Three hose fittings screw into the walls of a chiller's fluid tank: one for the nitrogen blanket and two for the level gauge. Design the threaded connection that they share.

- The walls are 5 mm sheet of 304 stainless steel, and can be cut to suit. The connection is permanent and stands square to the wall.
- Each fitting has a G1/4 parallel thread 10 mm long. It seals with a ring under its 18.9 mm shoulder, so it needs a flat face at least that wide.
- The fitting's 19 mm hexagon must be in reach of a spanner once the tank has its 20 mm of foam.
- Inside are perfluoropolyether and nitrogen at up to 0.95 bar, −20 to +80 °C.
- No part may project into the tank.
- 120 a year.

A G1/4 thread has a pitch of 1.337 mm, so the 5 mm wall would hold fewer than four turns, and the fitting would sit buried in the foam. A boss turned from 304 bar solves both. It is TIG welded into the wall and passivated with the tank.

It stands 26 mm off the wall, which brings the sealing face 6 mm out of the foam and leaves the hexagon free for a spanner.

The collar is 23 mm across. After its 0.8 mm chamfer, 21.4 mm of flat face remains for the 18.9 mm shoulder. The thread runs right through, so the 10 mm stud can't bottom, and the rest serves as the passage.

A 19 mm spigot, 4 mm long, locates the boss in its hole and ends 1 mm short of the wall's inner face. The collar is wider than the hole and sets the depth. Even over the whole 18.9 mm shoulder, pressure pushes on the fitting with only 0.095 × 281 = 27 N, so the sizes follow from sealing and access.

The model, in OpenSCAD:

```openscad
// Small threaded boss.

$fn = 96;

G_1_4 = 13.16;  // thread diameter
EDGE = 0.8;
LEAD_IN = 0.5;
TANK_T = 4;
BOSS_L = 26;
BOSS_WALL = 5;
BOSS_STEP = 2;
eps = 0.01;

// The diameter by which a boss for that thread sits in the tank's wall.
function spigot(d) = round(d) + 2 * (BOSS_WALL - BOSS_STEP);

function collar(d) = round(d) + 2 * BOSS_WALL;

// A round of that length along z, chamfered at its far end.
module boss(d, length) {
    cylinder(d = d, h = length - EDGE);
    translate([0, 0, length - EDGE - eps])
        cylinder(d = d, h = eps);
    rotate_extrude()
        polygon([
            [0, 0],
            [d / 2, 0],
            [d / 2, length - EDGE],
            [d / 2 - EDGE, length],
            [0, length]
        ]);
}

// A flat-bottomed bore down from z = 0, with a lead-in at its mouth.
module counterbore(d, depth) {
    rotate_extrude()
        polygon([
            [0, -depth],
            [d / 2, -depth],
            [d / 2, -LEAD_IN],
            [d / 2 + LEAD_IN, 0],
            [d / 2 + LEAD_IN, eps],
            [0, eps]
        ]);
}

size = G_1_4;

difference() {
    union() {
        boss(collar(size), BOSS_L);
        translate([0, 0, eps])
            mirror([0, 0, 1])
                boss(spigot(size), TANK_T + eps);
    }
    translate([0, 0, BOSS_L])
        counterbore(size, BOSS_L + TANK_T + eps);
}
```
